- Fixed inner track of a linear ball guide; 1,500 needed yearly.
- Datum: housing front face x = 0, centre plane y = 0, seat floor z = 0.
- Seat: groove 18.44 wide, open at the front, straight as far as x 95 and closed behind that in a half circle, with M5 threads at x 10, 42, 56, 82.
- M6 machine screws pass down through the rail at x 29 and 69.
- Two rows of 4 mm balls, centres at y ±10, z 8. End balls can reach x -3 and x 91. They are slid in from the rear.
- The outer tracks' faces are at y ±10.8; a 1.3 mm cage runs in between.
- A moving ceiling passes at z 12.5; no screw head may stand above the rail.
- In front, a moving yoke rests at x -2 and can be pushed on to x 0, against the housing. A pocket in its back, 21.4 wide, from z -1.5 to 13.5 and 5.5 deep, then reaches only to x -5.5; the rail's front end must stay inside it even so.
- Load: up to 810 N on one ball, at 45° up or down.
- Dry indoor air, greased.

810 N on a 4 mm ball means contact stress in the thousands of MPa, so the tracks must be hard and closely curved. I use 100Cr6 flat bar, drilled and grooved soft, induction hardened 1.1 mm deep along the grooves, then ground. Each groove is a gothic arch of 2.12 mm radius, which touches the ball at 45° and takes load both ways.

The rail is 100 mm long, from x = -5 to 95, so every ball stays on it. At 18.4 wide it leaves 1.6 mm for the cage, and at 12 high it clears the ceiling by 0.5 mm.

Counterbores sink all the heads. Behind the grease channels they leave 3.0 mm of wall at the M5 screws and 2.25 mm at the M6 ones. Their roots are rounded to 0.5 mm for the quench. A 5.2 mm countersink at the rear of each groove leads the balls in.

The model, in CadQuery:

```python
"""Centre rail. Its front end is at x = 0 here, which is x = -5 from the housing's front face."""

import math
import cadquery as cq

SIDES = (-1, 1)
LEAD = 0.4  # lead-in of seats and holes
M6_CLEAR = 6.6
M6_HEAD_DEPTH = 6.3
M5_CLEAR = 5.5
GRID = 40  # pitch of all mounting holes
ACCESS_X = (29, 29 + GRID)
MOUNT_X = ACCESS_X
BALL_D = 4
BALL_Y, BALL_Z = 10, 38
RAIL_GAP = 1.6
ARCH_R, CONTACT_ANGLE = 0.53 * BALL_D, math.radians(45)  # gothic arch
RELIEF_W, RELIEF_DEPTH = 1.5, 2.25  # grease channel and run-out for the wheel; its depth counts from the ball's centre
ENTRY_D = 5.2  # a countersink at the rear end of each raceway leads the balls in
RAIL_HEAD_D, RAIL_HEAD_DEPTH = 9.5, 5.3  # counterbores for the centre rail's ISO 4762 M5 screws
MOUNT_HEAD_D, HEAD_ROOT = 11, 0.5  # and for the M6 mounting screws; all are round at the root for the quench
CENTRE_X, CENTRE_L, CENTRE_H, CENTRE_Z = -5, 100, 12, 30  # x from the housing's front face; z of the seat floor, like BALL_Z, from the housing's base
CENTRE_W = 2 * BALL_Y - RAIL_GAP
CENTRE_SCREW_X = (10, 42, 56, 82)


def raceway(y, z, way):
    """Section of a gothic arch with its grease channel, round a ball centred at y, z; the rail lies toward way."""
    back, aside = [(ARCH_R - BALL_D / 2) * part(CONTACT_ANGLE) for part in (math.cos, math.sin)]
    groove = cq.Sketch()
    for side, mode in zip(SIDES, ("a", "i")):
        groove = groove.push([(y - way * back, z + side * aside)]).circle(ARCH_R, mode=mode).reset()
    return groove.push([(y + way * (RELIEF_DEPTH - RELIEF_W / 2), z)]).circle(RELIEF_W / 2).reset().clean()


def rims(part, z, d):
    """The round edge of diameter d at height z."""
    return part.edges("%CIRCLE").filter(lambda e: abs(e.radius() - d / 2) < 1e-4 and abs(e.Center().z - z) < 1e-4)


groove_z = BALL_Z - CENTRE_Z
rail = cq.Workplane("XY").box(CENTRE_L, CENTRE_W, CENTRE_H, centered=(False, True, False))
for side in SIDES:
    rail = rail.cut(cq.Workplane("YZ").placeSketch(raceway(side * BALL_Y, groove_z, -side)).extrude(CENTRE_L))
for side in SIDES:
    entry = (
        cq.Workplane("XY", origin=(CENTRE_L, side * CENTRE_W / 2, groove_z))
        .polyline([(0, 0), (ENTRY_D / 2, 0), (0, -side * ENTRY_D / 2)])
        .close()
        .revolve(360, (0, 0), (0, 1))
    )
    rail = rail.cut(entry)
for places, head, depth, clear in ((CENTRE_SCREW_X, RAIL_HEAD_D, RAIL_HEAD_DEPTH, M5_CLEAR), (MOUNT_X, MOUNT_HEAD_D, M6_HEAD_DEPTH, M6_CLEAR)):
    rail = (
        rail.copyWorkplane(cq.Workplane("XY", origin=(0, 0, CENTRE_H)))
        .pushPoints([(x - CENTRE_X, 0) for x in places])
        .cboreHole(clear, head, depth)
    )
    rail = rims(rail, CENTRE_H, head).chamfer(LEAD)
    rail = rims(rail, CENTRE_H - depth, head).fillet(HEAD_ROOT)

result = rail
```
